- Grips the front end of a coping saw's blade and draws it tight.
- Datum: the blade's pin. Distances run away from mid-blade, at the zero setting.
- Blade: 2.3 x 0.5 mm, with a cross pin 1 mm across and 4.5 long. It is hooked in by hand, must not twist, and must not slip out under tension.
- Guides: a bearing with a 6 mm bore, 9.8 to 12.8 from the datum, and a sleeve with a 6.1 mm bore, from 19.1 outward.
- A fixed 2.5 mm pin crosses the axis 22.5 from the datum, square to the blade's width. It must stop the holder turning, and limit its slide to 3 mm inward and 6 outward.
- Tension nut: M6 x 1 thread from 35.3 to 48, open end at 54.5. Nothing may stick out of it at any setting.
- Pull: 250 N, and up to 500 N with a short blade.
- Damp workshops. 1,000 a year.

A blade with a cross pin needs only a slit and a notch. The slit is 0.7 mm wide, which leaves 0.1 mm on each side of the blade and keeps it from twisting. The notch is 1.2 mm wide and leans 40 degrees, so that the pull draws the pin to its root.

The fixed pin runs in a slot 2.6 mm wide and 11.5 long. That gives exactly the 9 mm of slide, and the slot's flanks stop the holder turning.

The body is 5.93 mm across to slide in the 6 mm bearing, and the nose is 5.5. The M6 tail has 19 mm of thread: at the inward stop it still fills 9 mm of the nut, and at the outward stop it ends 1 mm inside the nut's open end.

The holder is turned from tempered stainless 420 bar, which needs no coating in damp air. Slot, slit and notch are cut afterwards.

CAD program (FreeCAD, mm):

```python
"""Blade holder. At the front: its long slot lets the knob tension the blade."""

import math

import FreeCAD as App
import Part
from FreeCAD import Vector

BLADE_SPAN = 165
BLADE_PIN_D = 1
LOCK_Y = 110.5  # from the blade's middle to the point from which KEY_Y is measured
LEAD_IN = 0.7
PLAY = 0.07
KEY_Y = -5.5
KEY_D = 2.5
KEY_PLAY = 0.1
FRONT_TRAVEL = (-3, 6)
HOLDER_D, HOLDER_NOSE_D, HOLDER_NOSE, HOLDER_NOSE_R, HOLDER_STEP = 6, 5.5, 4.3, 1.8, 3
HOLDER_TAIL = 47.5
HOLDER_THREAD = 19
NOTCH_W, NOTCH_ANGLE = 1.2, 40  # for the cross pin of a standard pin-end blade
SLIT_W, SLIT_END = 0.7, 7
HOLDER_Y = BLADE_SPAN / 2 - LOCK_Y


def turned(*points):
    """A profile of (radius, z), revolved about z."""
    outline = [Vector(x, 0, z) for x, z in points]
    face = Part.Face(Part.makePolygon(outline + outline[:1]))
    return face.revolve(Vector(0, 0, 0), Vector(0, 0, 1), 360)


def cross_slot(start, end, width):
    """A round-ended slot across the holder, between the centres of its ends."""
    along = (end - start).normalize() * (width / 2)
    side = along.cross(Vector(0, 1, 0))
    outline = [
        Part.LineSegment(start + side, end + side),
        Part.Arc(end + side, end + along, end - side),
        Part.LineSegment(end - side, start - side),
        Part.Arc(start - side, start - along, start + side),
    ]
    face = Part.Face(Part.Wire([curve.toShape() for curve in outline]))
    return face.translated(Vector(0, -HOLDER_D, 0)).extrude(Vector(0, 2 * HOLDER_D, 0))


def key_slot(travel):
    """Where the key pin stands in a holder at the two ends of its travel."""
    return [KEY_Y - HOLDER_Y - at for at in travel[::-1]]


travel = FRONT_TRAVEL

major, r, nose, thread = HOLDER_D / 2, (HOLDER_D - PLAY) / 2, HOLDER_NOSE_D / 2, HOLDER_TAIL - HOLDER_THREAD
holder = turned((0, -HOLDER_NOSE), (nose, -HOLDER_NOSE), (nose, HOLDER_STEP), (r, HOLDER_STEP + 1), (r, thread - 1), (major, thread),
                (major, HOLDER_TAIL), (0, HOLDER_TAIL))
front = min(holder.Faces, key=lambda face: face.CenterOfMass.z)
holder = holder.makeFillet(HOLDER_NOSE_R, front.Edges)
tail = max(holder.Faces, key=lambda face: face.CenterOfMass.z)
holder = holder.makeChamfer(LEAD_IN, tail.Edges)

slit = Part.makeBox(2 * HOLDER_D, SLIT_W, 20, Vector(-HOLDER_D, -SLIT_W / 2, SLIT_END - 20))

# the notch leans, so that the blade's pull seats its pin
root = (NOTCH_W - BLADE_PIN_D) / 2
lean = math.radians(NOTCH_ANGLE)
notch = cross_slot(Vector(0, 0, root), Vector(-6 * math.cos(lean), 0, root + 6 * math.sin(lean)), NOTCH_W)

# the slot's ends stop the holder
inner, outer = key_slot(travel)
slot = cross_slot(Vector(0, 0, inner + KEY_PLAY / 2), Vector(0, 0, outer - KEY_PLAY / 2), KEY_D + KEY_PLAY)

result = holder.cut(slit).cut(notch).cut(slot).removeSplitter()
Part.show(result)
```
